- Front, bottom and rear of an insulated box that carries chilled blood in a single-use glider.
- Datum: y aft from the nose, z up from the ground.
- The bay has a front wall at y 74, which curves aft to y 75.3 at the sides of the bay, and a rear wall at y 250.
- The bay's floor supports the bottom, except over its openings; the largest are two of 26 × 68 mm in the level part. A card skin closes the openings from below, 1.6 mm under the floor's top. The floor is level at z 22.6 from about y 124 to 209, slopes up at 28° ahead of that and at 25° behind.
- Two flat side plates close the box, with inner faces 73 mm apart. A lid closes the top, its underside between z 120 and 132.
- Contents: two blood bags, which take up 1.07 litres with their ports and tubing and weigh 1 kg.
- Load: 40 N on the bottom in flight, and about 400 N for an instant at landing.
- The box is lifted out whole by a tape sling under it.
- 100 a year; no moulds.

Volume is tight, so the box has to use the sloped ends of the bay as well as its level middle. One strip of 3 mm foam does this: five flat faces and four scored folds that follow the floor. Separate panels would add four glued seams where a leaking bag could drip through.

The foam is laser-cut to 72.8 mm wide, so it slides between the side plates with a glue line. Inside, the box is 168 mm long, and with its side plates and lid it holds about 1.18 litres.

Thicker foam would insulate better, but 5 mm on the front and rear alone takes 4 mm of length. The floor carries the load, and the foam only passes it on: 400 N over the level part, less its two openings, is 400 / (73 × 84 − 2 × 26 × 68) = 0.15 MPa. Over the openings the foam is too weak to span 26 mm at landing: it sags there by about 1.6 mm, until it lies on the skin below. Whether 3 mm keeps the blood cold enough is still to be tested.

The part in FreeCAD (millimetres):

```python
"""Canister wrap. Rear, bottom and front in one strip, which follows the belly"""

import math
import FreeCAD as App
import Part
from FreeCAD import Vector

SKIN = 1
BOARD = 1.5  # ribs, former, floor, plies of the joiner
THICK = 3  # keels
FOAM = 3  # canister walls and mounting pads
TAPE = 0.15
GLUE = 0.1  # glue line, and play on each side of a tab
SCORE_WIDTH, SCORE_DEPTH = 0.6, 0.25  # every fold is scored on its outer face
KEEL_X = 43
SKID_DEPTH = 20  # under the belly
BODY_NOSE = (0, 90)  # (y, z) at the keel
BODY_TOP = ((46, 18), (14.5, 81), (10, 144), (-3, 217))  # slope of a facet, y of its rear crease at the keel
BODY_CHIN = ((-39, 77), (-28, SKID_DEPTH))  # slope, z of its rear crease at the keel
BELLY_END = 210  # where the level belly ends, at the keel
BELLY_RISE = 25  # slope of the facet behind it
DECK = -15  # between the fins: slope of the lid's last facet
JOINER_Y, REAR_FORMER_Y = 74, 251  # the joiner's rear face, the former's middle
CAN_PLAY, CAN_AHEAD = 0.5, 1.5  # beside and behind the canister, and ahead of it, where the joiner curves


def tan(degrees):
    return math.tan(math.radians(degrees))


def run(p, slope, y):
    return Vector(p.x, y, p.z + (y - p.y) * tan(slope))


def drop(p, slope, z):
    return Vector(p.x, p.y + (z - p.z) / tan(slope), z)


def meet(p, slope_p, q, slope_q):
    return run(p, slope_p, (q.z - p.z + p.y * tan(slope_p) - q.y * tan(slope_q)) / (tan(slope_p) - tan(slope_q)))


def raised(p, slope, height):
    """A point above p, on the facet's parallel at that distance."""
    return p + Vector(0, 0, height / math.cos(math.radians(slope)))


def body_section():
    """Corners from the nose aft: those on top, and those underneath."""
    top = [Vector(0, *BODY_NOSE)]
    under = [top[0]]
    for slope, y in BODY_TOP:
        top.append(run(top[-1], slope, y))
    for slope, z in BODY_CHIN:
        under.append(drop(under[-1], slope, z))
    under.append(run(under[-1], 0, BELLY_END))
    return top, under


TOP, UNDER = body_section()


def strip(line, half_width, thick=SKIN):
    """A sheet folded along a line of points, which lie on its inner face.
    A fold is scored, and so thinner."""
    normals = [Vector(1, 0, 0).cross(b - a).normalize() for a, b in zip(line, line[1:])]
    start, end = line[0] + normals[0] * thick, line[-1] + normals[-1] * thick
    inside, outside = [], []
    p, q = line[0], start
    for a, n, m in zip(line[1:], normals, normals[1:]):
        radius = max(thick, SCORE_WIDTH / n.getAngle(m))
        scored, full = radius + thick - SCORE_DEPTH, radius + thick
        centre = a - (n + m) * (radius / (1 + n.dot(m)))
        middle = (n + m).normalize()
        inside += [
            Part.makeLine(p, centre + n * radius),
            Part.Arc(centre + n * radius, centre + middle * radius, centre + m * radius).toShape(),
        ]
        # the outside runs back to the start
        outside = [
            Part.makeLine(centre + m * full, centre + m * scored),
            Part.Arc(centre + m * scored, centre + middle * scored, centre + n * scored).toShape(),
            Part.makeLine(centre + n * scored, centre + n * full),
            Part.makeLine(centre + n * full, q),
        ] + outside
        p, q = centre + m * radius, centre + m * full
    inside += [Part.makeLine(p, line[-1]), Part.makeLine(line[-1], end), Part.makeLine(end, q)]
    section = Part.Face(Part.Wire(inside + outside + [Part.makeLine(start, line[0])]))
    return section.translated(Vector(-half_width, 0, 0)).extrude(Vector(2 * half_width, 0, 0))


BAY_X = KEEL_X - THICK
BAY_REAR = REAR_FORMER_Y - BOARD / 2


def belly_line(front, rear, lift):
    """The middle of the belly under the bay, from the rear forward, lifted off its outer surface."""
    chin_slope = BODY_CHIN[-1][0]
    chin = raised(UNDER[2], chin_slope, -lift)
    level = raised(UNDER[2], 0, -lift)
    rise = raised(UNDER[3], BELLY_RISE, -lift)
    return [
        run(rise, BELLY_RISE, rear),
        meet(rise, BELLY_RISE, level, 0),
        meet(level, 0, chin, chin_slope),
        run(chin, chin_slope, front),
    ]


def ceiling(p, slope, y, lift):
    """Height at y of the lid's facet through p, lifted off its outer surface."""
    return run(raised(p, slope, lift), slope, y).z


CAN_X, CAN_FRONT, CAN_REAR = BAY_X - CAN_PLAY, JOINER_Y + CAN_AHEAD, BAY_REAR - CAN_PLAY
CAN_BOTTOM, CAN_CEILING = -SKIN - GLUE - BOARD - TAPE, -SKIN - 2 * GLUE - FOAM  # off the outer surface

line = belly_line(CAN_FRONT + FOAM, CAN_REAR - FOAM, CAN_BOTTOM - FOAM)
rear = Vector(0, line[0].y, ceiling(TOP[4], DECK, CAN_REAR, CAN_CEILING))
front = Vector(0, line[-1].y, ceiling(TOP[1], BODY_TOP[1][0], CAN_FRONT, CAN_CEILING))

result = strip([rear, *line, front], CAN_X - FOAM - GLUE, FOAM)
Part.show(result)
```
